Someone who leans on a handwheel must not bend the worm of the jack behind it. This part surrounds the 18 mm handwheel shaft and holds its outer bearing, a wrapped bush of 18 × 20 × 20 mm. It is carried by a 6 mm plate with a 25.2 mm hole, bolted to the jack's side. From that side, the shaft begins at 3 mm, and sprung friction washers of 26 mm outside diameter press on the part's end face at 146 mm. With 200 N on the handle, the bush is pushed sideways with about 370 N. The shaft turns slowly by hand, indoors. One per machine, 40 a year.

A tube is the natural shape, since it covers the shaft and is stiff in every direction. Precision tube of 25 mm outside and 19 mm bore fits the plate's hole and leaves 0.5 mm around the shaft, so only its ends need work.

It is faced to 144 mm, from 2 mm off the jack's side to the friction washers. The last 20 mm are bored to 20 mm for the bush, as far from the jack as possible: the longer the base, the less force reaches the worm. The end face around the bush is the flat on which the first washer rubs.

The highest stress is at the plate. 370 N × 130 mm is 48 N m, and on a section modulus of 1,022 mm³ that gives 47 MPa. S235 carries this and welds well to the plate.

The part in OpenSCAD (millimetres):

```openscad
/*
Outrigger.

z runs outward along the handwheel shaft from the middle of the jack, whose side is at z = 36.
Of the turned pieces listed in TURNED, only "outrigger" is built; the other rows and their sizes belong to other parts.
*/

$fn = 96;

LEAD_IN = 0.6;
TRIM_W = 72;
HANDWHEEL_X = 188;
OUTRIGGER_D = 25;
OUTRIGGER_BUSH = [18, 20, 20];
OUTRIGGER_BORE = 19;
DRAG_WASHER = [18.2, 26, 1.5];
DRAG_SPRING = [19, 25, 3];

OUTRIGGER_ENDS = [TRIM_W / 2 + 2, HANDWHEEL_X - DRAG_SPRING[2] - 2 * DRAG_WASHER[2]];
OUTRIGGER_SEAT = OUTRIGGER_ENDS[1] - OUTRIGGER_BUSH[2];

// (radius, z) around the wall of the tube, with a lead-in at each end, inside and out
module profile() {
    outside = OUTRIGGER_D / 2;
    bore = OUTRIGGER_BORE / 2;
    seat = OUTRIGGER_BUSH[1] / 2;
    start = OUTRIGGER_ENDS[0];
    end = OUTRIGGER_ENDS[1];

    polygon([
        [outside - LEAD_IN, start],
        [outside, start + LEAD_IN],
        [outside, end - LEAD_IN],
        [outside - LEAD_IN, end],
        [seat + LEAD_IN, end],
        [seat, end - LEAD_IN],
        [seat, OUTRIGGER_SEAT],
        [bore, OUTRIGGER_SEAT],
        [bore, start + LEAD_IN],
        [bore + LEAD_IN, start]
    ]);
}

module outrigger() {
    rotate_extrude() profile();
}

outrigger();
```
